- Passes a micro servo's torque to the two sprockets of one track. Datum: hull face and servo shaft; mm.
- Sprockets: 36 teeth, module 1.5, 20°, unshifted. Axes 45.75 fore and aft, middle plane 25 out. Beside their teeth, bands of radius 28.3 begin 9.6 from that plane.
- Servo horn: a cross, span 20, arms 4 wide and 1.6 thick, outer face 15.5 out, hub 7 across. An M2.5 × 10 screw passes 1.5 of horn into the shaft, threaded 5 deep.
- A fixed greased spigot, 27.2 outside and 24 inside, reaches 28 out and can back the gear.
- Stall torque 0.18 N m, which one mesh may take alone; 110 rpm.
- Nothing beyond 43 out.
- 100 a year, indoors.

The sprockets' axes ask for 45.75 mm, but 24 and 36 teeth of module 1.5 give 45. A profile shift of 0.5 makes up the difference. The teeth are 9 mm wide and slope away on both sides, so they run between the sprockets' bands.

One mesh may see 0.18 N m / 16.9 mm = 10.6 N. To keep that off the servo's shaft, the pinion is hollow and its rim runs on the spigot right under the teeth, with 0.25 mm of play. The rim is 2.6 mm thick below the tooth gaps. PETG suits the rubbing.

The cross horn lies in a pocket 2 mm deep, with 0.2 mm of play, so its four arms carry the torque. One screw draws horn and pinion onto the shaft. It bears on a 4.4 mm web, which leaves 10 − 4.4 − 1.5 = 4.1 mm in the shaft.

It is printed on the face that takes the horn. The hollow's roof is pointed and the screw hole starts in a cone, so neither needs support.

The part in CadQuery (millimetres):

```python
"""Pinion. Z is the servo's shaft and points outward; z = 0 is the face that takes the horn, 13.5 out from the hull."""

from math import acos, cos, degrees, pi, radians, sin, tan
import cadquery as cq

TRACK_X = 47  # middle of a track
PUSH_FIT = 0.2
LEAD_IN, SMALL_LEAD_IN = 0.5, 0.3
MODULE = 1.5
PRESSURE_ANGLE = 20
BACKLASH = 0.5
ADDENDUM, DEDENDUM = 0.95, 1.25  # in modules
ROOT_RELIEF = 0.4  # the sprockets float on their hubs
PINION_TEETH, PINION_SHIFT = 24, 0.5
PINION_FACE_R = 15.8
PINION_HALF, PINION_TEETH_HALF = 8.5, 4.5
PINION_BOSS_R, PINION_BOSS_H = 4.6, 2
PINION_WEB, PINION_CORE_R, PINION_DISC = 4.4, 6.5, 2.5
PINION_SCREW_WAY = 5.6
SPIGOT_R, SPIGOT_BORE_R, SPIGOT_FIT = 13.6, 12, 0.25
SPIGOT_PAST = 3  # beyond the middle of the teeth
HULL_HALF = 22
SERVO_TOWER = 10
SPLINE_L = 4
HORN_SPAN = 20
HORN_ARM = 4
HORN_HUB_D = 7
HORN_H = 4.9
HORN_SOCKET = 3.4
HORN_X = HULL_HALF + SERVO_TOWER + SPLINE_L - HORN_SOCKET
HORN_POCKET = 2
PINION_X = HORN_X + HORN_H - HORN_POCKET
M25_CLEAR = 2.9


def polar(radius, angle):
    return radius * cos(radians(angle)), radius * sin(radians(angle))


def turned(points):
    """A body of revolution about Z, from its half section of (radius, z)."""
    return cq.Workplane("XZ").polyline(points).close().revolve(360, (0, 0), (0, 1))


def gear_radii(teeth, shift=0):
    """Root and tip."""
    return MODULE * (teeth / 2 + shift - DEDENDUM), MODULE * (teeth / 2 + shift + ADDENDUM)


def tooth_gap(teeth, shift=0):
    """One gap between involute teeth, on the X axis."""
    pressure = radians(PRESSURE_ANGLE)
    pitch_r = MODULE * teeth / 2
    base_r = pitch_r * cos(pressure)
    root_r, tip_r = gear_radii(teeth, shift)
    width = MODULE * (pi / 2 - 2 * shift * tan(pressure)) + BACKLASH / 2
    start_r, end_r = max(root_r, base_r), tip_r + 0.3

    def half_angle(radius):
        roll = acos(min(base_r / radius, 1))
        return degrees(width / 2 / pitch_r + tan(roll) - roll - tan(pressure) + pressure)

    radii = [start_r + (end_r - start_r) * k / 4 for k in range(5)]
    upper, lower = ([polar(r, s * half_angle(r)) for r in radii] for s in (1, -1))
    return (
        cq.Workplane("XY")
        .spline(upper)
        .lineTo(*lower[-1])
        .spline(lower[-2::-1], includeCurrent=True)
        .threePointArc((root_r - ROOT_RELIEF, 0), upper[0])
        .close()
    )


def pilot(radius, height):
    """A blunt 45 degree cone, up from z = 0."""
    return turned([(0, 0), (radius, 0), (radius - height, height), (0, height)])


def bore(diameter, depth, lead=SMALL_LEAD_IN):
    """A hole down from z = 0 with a lead-in."""
    return turned([(0, 0), (diameter / 2 + lead, 0), (diameter / 2, -lead), (diameter / 2, -depth), (0, -depth)])


middle = TRACK_X - PINION_X
top = middle + PINION_HALF
tip_r = gear_radii(PINION_TEETH, PINION_SHIFT)[1]
pinion = turned([
    (0, 0), (PINION_FACE_R - LEAD_IN, 0), (PINION_FACE_R, LEAD_IN), (PINION_FACE_R, middle - PINION_HALF), (tip_r, middle - PINION_TEETH_HALF),
    (tip_r, middle + PINION_TEETH_HALF), (PINION_FACE_R, top), (PINION_BOSS_R, top), (PINION_BOSS_R, top + PINION_BOSS_H), (0, top + PINION_BOSS_H),
]).faces(">Z").edges().fillet(0.8)

# teeth
gap = tooth_gap(PINION_TEETH, PINION_SHIFT).extrude(top).val()
gaps = cq.Workplane("XY").polarArray(0, 180 / PINION_TEETH, 360, PINION_TEETH).eachpoint(lambda loc: gap.moved(loc))
pinion = pinion.cut(gaps)

# ring hollow with a pointed roof, whose outer wall runs on the fixed spigot right under the teeth
inner, outer, eaves = SPIGOT_BORE_R - LEAD_IN, SPIGOT_R + SPIGOT_FIT, middle + SPIGOT_PAST + LEAD_IN
ridge_z, flange = top - PINION_DISC, HORN_POCKET + PINION_DISC
ridge_r = outer - ridge_z + eaves
pinion = pinion.cut(turned([
    (inner, 0), (outer + SMALL_LEAD_IN, 0), (outer, SMALL_LEAD_IN), (outer, eaves), (ridge_r, ridge_z), (PINION_CORE_R, ridge_z - ridge_r + PINION_CORE_R),
    (PINION_CORE_R, flange + (inner - PINION_CORE_R) / 2), (inner, flange),
]))

# pocket for the cross horn, with a lead-in
pocket = cq.Workplane("XY").circle(HORN_HUB_D / 2 + PUSH_FIT).extrude(HORN_POCKET)
for angle in (0, 90):
    arm = cq.Workplane("XY").slot2D(HORN_SPAN + 2 * PUSH_FIT, HORN_ARM + 2 * PUSH_FIT, angle).extrude(HORN_POCKET)
    lead_in = (
        cq.Workplane("XY")
        .slot2D(HORN_SPAN + 2 * PUSH_FIT, HORN_ARM + 2 * (PUSH_FIT + LEAD_IN), angle)
        .extrude(LEAD_IN, taper=45)
    )
    pocket = pocket.union(arm).union(lead_in)
pinion = pinion.cut(pocket)

# centre screw, under a conical roof that prints without support
roof = pilot(HORN_HUB_D / 2 + PUSH_FIT, (HORN_HUB_D - M25_CLEAR) / 2 + 2 * PUSH_FIT)
screw_way = bore(PINION_SCREW_WAY, top + PINION_BOSS_H - HORN_POCKET - PINION_WEB)
pinion = (
    pinion.cut(roof.translate((0, 0, HORN_POCKET)))
    .cut(screw_way.translate((0, 0, top + PINION_BOSS_H)))
    .cut(cq.Workplane("XY").circle(M25_CLEAR / 2).extrude(top + PINION_BOSS_H))
)

result = pinion
```
